In a ladder hinge a lock bar slides outward from the pivot between two steel shells, and this piece backs its spring, ends its lift and ties the shells together. Along the bar's line, measured from the pivot, the spring (10 mm outside, 1 mm wire) must rest at 73 mm, and the bar's two legs, 5.3 to 8.5 mm off the line, must stop there too, with up to 200 N from the hand; the lifted bar's spring face comes to 59 mm. The shells' outside faces are 21.7 mm apart and 2 mm thick, each with a slot 3.2 x 2.2 mm from 72.9 to 76.1 mm; a rail slides over the shells up to 62 mm from the pivot, measured along the rail, which lies 37° from the bar's line. It works outdoors, and 120,000 are needed a year.

One flat blank does all three jobs, so I stamp it from 2 mm S355 and zinc plate it. Its straight edge at 73 mm carries the spring in the middle and meets the bar's legs on both sides, so the lift always ends at the same place.

A tongue 7.2 mm wide reaches into the spring with 0.4 mm a side and keeps it from buckling. The tongue starts at 63.5 mm, 4.5 mm short of the lifted bar.

The shoulders fit between the shells, and a 3 mm tenon at each side passes through its slot. Staking spreads the tenon into a head 0.6 mm high, which holds the shells at their distance without a separate rivet. The heads end just before the rail's mouth, so the rail slides on without meeting them. Behind the tenons the body runs on to 79 mm.

The model, in CadQuery:

```python
"""Spring seat."""

import cadquery as cq

RAIL_T = 25.5
RAIL_SIDE = 1.75
SHEET = 2
SHANK_PLAY = 0.3
HALF = (RAIL_T - SHANK_PLAY) / 2 - RAIL_SIDE
STROKE = 10
SPRING_AT, SEAT_AT, SEAT_TENON, STAKE = 49, 73, 3, 0.6
LEG_END = SEAT_AT - STROKE  # where the bar's legs end before it lifts
PAWL_SPRING = dict(wire=1, outer=10, active_coils=8, free_length=31, fitted_length=SEAT_AT - SPRING_AT)


def both_sides(half):
    """An outline's corners on +Y, followed by their mirror images."""
    return [*half, *[(x, -y) for x, y in reversed(half)]]


def tenon(start, width, face):
    """Corners of a tenon through a shell whose outside is at y = face, with its staked head."""
    root, end = face - SHEET, start + width
    return [(start, face), (start - STAKE, face), (start - STAKE, face + STAKE),
            (end + STAKE, face + STAKE), (end + STAKE, face), (end, face), (end, root)]


def spring_seat_outline():
    """Staked through both outer shells, just before the rail's mouth, it holds them together; its tongue guides the pawl's spring."""
    guide = PAWL_SPRING["outer"] / 2 - PAWL_SPRING["wire"] - 0.4
    return both_sides([(LEG_END + 0.5, guide), (SEAT_AT, guide), *tenon(SEAT_AT, SEAT_TENON, HALF), (SEAT_AT + 2 * SEAT_TENON, HALF - SHEET)])


thickness = SHEET

result = (
    cq.Workplane("XY")
    .workplane(offset=-thickness / 2)
    .polyline(spring_seat_outline())
    .close()
    .extrude(thickness)
    # the tongue's tip
    .edges("|Z and <X")
    .fillet(2)
    # the seat's far corners
    .edges("|Z and >X")
    .fillet(1)
    # the staked heads
    .edges("|Z and (>Y or <Y)")
    .fillet(0.4)
)
```
